A full coolant tank of about 3 kg stands on this chiller shelf, on M4 studs at 55/232, −27.5/184.4 and −27.5/279.6 (mm right of centre/behind the front face), and spills must reach a drip tray's drain at 23.5/390.5, not the electrics left of −35. The shelf fits between side panels 198 apart, a bulkhead 34.5 back and a rear panel 409 back, meeting these two at M4 points 9.5 above its floor, ±55 and ±60; a partition below meets it at −46/151 and −46/380, an M4 pillar at 76/146 and a 4.8 mm cable mount at −12/80. Through it pass 12 mm stubs at 0/232 and 28/271, 24 mm sensor bosses at 43/207 and 5/182, 26 mm hoses at 75.3/342.3 and −8/336 and a 20 mm grommet at −12/128, while an 8 mm level tube crosses the front edge at −81, 11.4 up; 600 a year.

Spills decide this shelf: liquid should leave it only to the right of −35. I punch it from 1.5 mm galvanised DX51D and turn all four edges up, so that it forms a shallow pan.

Front and rear edges are 18 mm high and hold their screws in tapped M4 collars, 2.8 mm deep; the sides are 12 mm high. The front edge is only 140 mm wide. The level tube's underside runs about 7.4 mm above the floor there and would hit a wider edge.

A 20 mm hole lies straight above the tray's drain. The stubs also get 20 mm holes, bosses and hoses 28 mm. That leaves about 4, 2 and 1 mm around them. Left of −35 the floor has only the partition's two 4.8 mm screw holes, to be closed by sealing washers.

The corners stay open, without welding, and have no lip: on each side the floor just ends, over 29 mm in front and over 11 and 24 mm behind. Left so, even a small spill could escape there, at the left toward the electrics and at the right outside the drip tray. A 5 mm high dam of sealant therefore closes these edges in all four corners. It is laid on the floor, not over its edge, where it would meet the side panels, and its ends run on for 5 mm along the inside of the upturned edges. I choose neutral-cure silicone, since the acetic kind attacks zinc, and let it cure before the shelf is fitted. It passes 2.4 mm under the level tube. A large spill could still escape over it.

The part in build123d (millimetres):

```python
"""Shelf. Its edges turn up and its open holes lie on the wet side, to lead a spill to the drip tray.
Its open corners get a 5 mm high dam of sealant before fitting, which isn't drawn.

Heights count from the ground under the chiller's feet; the top of the shelf's floor lies at 316.5.
"""

import math
from build123d import *

WIDTH, DEPTH, HEIGHT = 200, 410, 455
SKIN, PLATE = 1, 1.5  # outer panels, chassis
FOOT_H = 10
HALF, BOTTOM = WIDTH / 2, FOOT_H - SKIN
TOP = BOTTOM + HEIGHT
FRONT_SEAM = 33
REAR_SEAM = 388
WINDOW_Z = 394.5
DISPLAY_PLUG = (-62, 5)
FLANGE = 18
DECK, SHELF_Z, SHELF_HALF = FOOT_H + PLATE, 316.5, HALF - SKIN  # the side panels lie against the shelf
BULKHEAD_Y = FRONT_SEAM + PLATE
PARTITION_X = -35
COLLAR_H = 1.3
CLEAR = {3: 3.6, 4: 4.8}  # ISO 273 coarse, for holes across bends
GROMMET_D = 20
TRAY_XY = (23.5, 326.5)
TRAY_DRAIN = (0, 64)
LOW_TUBE = 49.5
LINE_X = 87
CLIP_Y = (241, 146)
CLIP_ARM = 11
PILLAR_L = (40, 30)
FOAM = 13
EVAPORATOR = (73, 191, 2 * FOAM)
EVAPORATOR_PORTS = (40, 154)
EVAPORATOR_AT = Plane.YZ.shift_origin((0, 328, LOW_TUBE + EVAPORATOR_PORTS[1] / 2)).offset(PARTITION_X + FOAM).location
TANK_Y = 232
TANK_Z = SHELF_Z + FOAM
OUTLET, RETURN, PROBE, LEVEL = (0, 0), (28, 39), (43, -25), (5, -50)
TANK_STUDS = [(55 * math.cos(a), 55 * math.sin(a)) for a in map(math.radians, (0, 120, 240))]  # all on the wet side of the partition
BOSS_D = 24
FLOW_Z = 277
RISERS_Y = 336
PORT_Z = 442
PORT_X = (70, -8)
LOW_RUN, TOP_RUN, RISER_RUN, REAR_RUN, MAINS_RUN, VALVE_RUN = 28, 304, 271, 387, -64, 122  # where the bundles lie
UP, DOWN, LEFT, RIGHT, FRONT, BACK = (0, 0, 1), (0, 0, -1), (-1, 0, 0), (1, 0, 0), (0, -1, 0), (0, 1, 0)
HIGH = (Align.CENTER, Align.CENTER, Align.MAX)
SIDES = (-1, 1)


def at(point, axis=UP, x_dir=None):
    return Plane(origin=point, x_dir=x_dir, z_dir=axis).location


def grid(place, dx, dy):
    return [place * Pos(i * dx / 2, j * dy / 2) for i in SIDES for j in SIDES]


def lifted(places, height):
    return [place * Pos(0, 0, height) for place in places]


TANK_AT = Pos(0, TANK_Y, TANK_Z)
TRAY_AT = Pos(*TRAY_XY, DECK)
GROMMET_AT = [at((DISPLAY_PLUG[0], FRONT_SEAM, WINDOW_Z + DISPLAY_PLUG[1]), FRONT), at((-12, 128, SHELF_Z)),
              *[at((PARTITION_X, y, z), RIGHT) for y, z in ((272, 288), (160, 294), (364, 294))]]
STUB_AT = [TANK_AT * at((*p, PLATE), DOWN) for p in (OUTLET, RETURN)]
BOSS_AT = [TANK_AT * at((*p, PLATE), DOWN) for p in (PROBE, LEVEL)]
TANK_STUD_AT = [TANK_AT * at(p, DOWN) for p in TANK_STUDS]
DRY = (PARTITION_X - PLATE, LEFT)
PUSH_MOUNTS = {
    **{name: at((x, y, DECK), UP, way) for name, x, y, way in (
        ("mains 1", MAINS_RUN, 318, BACK), ("mains 2", MAINS_RUN, 284, BACK), ("valve 1", 74, 192, BACK), ("valve 2", 40, VALVE_RUN, LEFT), ("valve 3", -20, VALVE_RUN, LEFT))},
    "bulkhead": at((-30, BULKHEAD_Y, 375), BACK, RIGHT), "shelf": at((GROMMET_AT[1].position.X, 80, SHELF_Z), UP, BACK),
    **{name: at((DRY[0], y, z), DRY[1], way) for name, y, z, way in (
        ("front", 205, LOW_RUN, BACK), ("terminals", 243, LOW_RUN, BACK), ("riser 1", RISER_RUN, 57, UP), ("riser 2", RISER_RUN, 140, UP), ("riser 3", 274, 222, UP),
        ("top 1", 195, TOP_RUN, BACK), ("top 2", 255, TOP_RUN, BACK), ("top 3", 320, TOP_RUN, BACK), ("rear 1", REAR_RUN, 235, UP), ("rear 2", REAR_RUN, 140, UP))}}
PUSH_AT = list(PUSH_MOUNTS.values())
PARTITION_FIX = [at((PARTITION_X - 11, y, z), way) for z, way in ((DECK, DOWN), (SHELF_Z - PLATE, UP)) for y in (151, 380)]
SHELF_FIX = [at((s * 55, BULKHEAD_Y, SHELF_Z + 9.5), FRONT) for s in SIDES]
REAR_FIX = [at((s * 60, DEPTH - SKIN, z + 9.5), BACK) for z in (DECK, SHELF_Z) for s in SIDES]
PILLAR_FIX = [at((LINE_X - CLIP_ARM, y, z + way[2] * rise), Vector(way) * s)  # at the base, its clip, the shelf, its clip
              for y, length, z, way in zip(CLIP_Y, PILLAR_L, (DECK, SHELF_Z - PLATE), (UP, DOWN)) for rise, s in ((0, -1), (length, 1))]
GAS_IN, GAS_OUT, WATER_IN, WATER_OUT = [p.position for p in grid(EVAPORATOR_AT * Pos(0, 0, EVAPORATOR[2]), *EVAPORATOR_PORTS)]
RISER = [Vector(80, WATER_OUT.Y, WATER_OUT.Z), Vector(PORT_X[0], RISERS_Y, PORT_Z)]  # of the supply
FLOW_AT, RISER_HOLE = [at(RISER[0] + (RISER[1] - RISER[0]) * (z - WATER_OUT.Z) / (PORT_Z - WATER_OUT.Z), RISER[1] - RISER[0], LEFT) for z in (FLOW_Z, SHELF_Z)]


def route(corners, radius):
    """Straights through the corners with an arc at each; one radius, or one for each corner."""
    p = [Vector(c) for c in corners]
    edges, last = [], p[0]
    for a, b, c, r in zip(p, p[1:], p[2:], radius if isinstance(radius, list) else [radius] * len(p)):
        u, v = (b - a).normalized(), (c - b).normalized()
        back = r * math.tan(math.radians(u.get_angle(v)) / 2)
        if (b - u * back - last).length > 0.001:
            edges.append(Edge.make_line(last, b - u * back))
        last = b + v * back
        if r:
            edges.append(Edge.make_tangent_arc(b - u * back, u, last))
    return Wire(edges + [Edge.make_line(last, p[-1])])


def folded(plane, corners, t, start, end, radius=None):
    """Sheet of thickness t folded inside these corners, which run anticlockwise, and drawn along the plane's normal."""
    with BuildPart() as part:
        with BuildSketch(plane.offset(start)):
            with BuildLine():
                add(route(corners, radius or 2 * t))
                offset(amount=t, side=Side.LEFT)
            make_face()
        extrude(amount=end - start, dir=plane.z_dir)
    return part.part


def holes(places, d, depth=4):
    with Locations(*places):
        Cylinder(d / 2, 2 * depth, mode=Mode.SUBTRACT)


def collars(places, d):
    with Locations(*places):
        Cylinder((d + PLATE) / 2, PLATE + COLLAR_H, align=HIGH)
    holes(places, d)


def cut_box(x, y, z):
    with Locations((x[0], y[0], z[0])):
        Box(x[1] - x[0], y[1] - y[0], z[1] - z[0], align=Align.MIN, mode=Mode.SUBTRACT)


rear, under = DEPTH - SKIN, SHELF_Z - PLATE
with BuildPart() as part:
    add(folded(Plane.YZ, [(BULKHEAD_Y, under + FLANGE), (BULKHEAD_Y, under), (rear, under), (rear, under + FLANGE)], PLATE, -88, 88))
    for x in ((-HALF, -70), (70, HALF)):  # room for the sight tube
        cut_box(x, (0, BULKHEAD_Y + 2 * PLATE), (under, TOP))
    add(folded(Plane.XZ, [(-SHELF_HALF, under + 12), (-SHELF_HALF, under), (SHELF_HALF, under), (SHELF_HALF, under + 12)],
               PLATE, 2 * PLATE - REAR_SEAM, -BULKHEAD_Y - 2 * PLATE))
    collars(SHELF_FIX + REAR_FIX[2:], 4)
    holes(PARTITION_FIX[2:] + PILLAR_FIX[2:3] + lifted(TANK_STUD_AT, FOAM) + PUSH_AT[6:7], CLEAR[4])
    holes(lifted(STUB_AT, FOAM) + GROMMET_AT[1:2] + [Pos(0, 0, under - DECK) * TRAY_AT * Pos(TRAY_DRAIN)], GROMMET_D)
    holes([*lifted(BOSS_AT, FOAM), Pos(RISER_HOLE.position), Pos(PORT_X[1], RISERS_Y, SHELF_Z)], BOSS_D + 4)

result = part.part
```
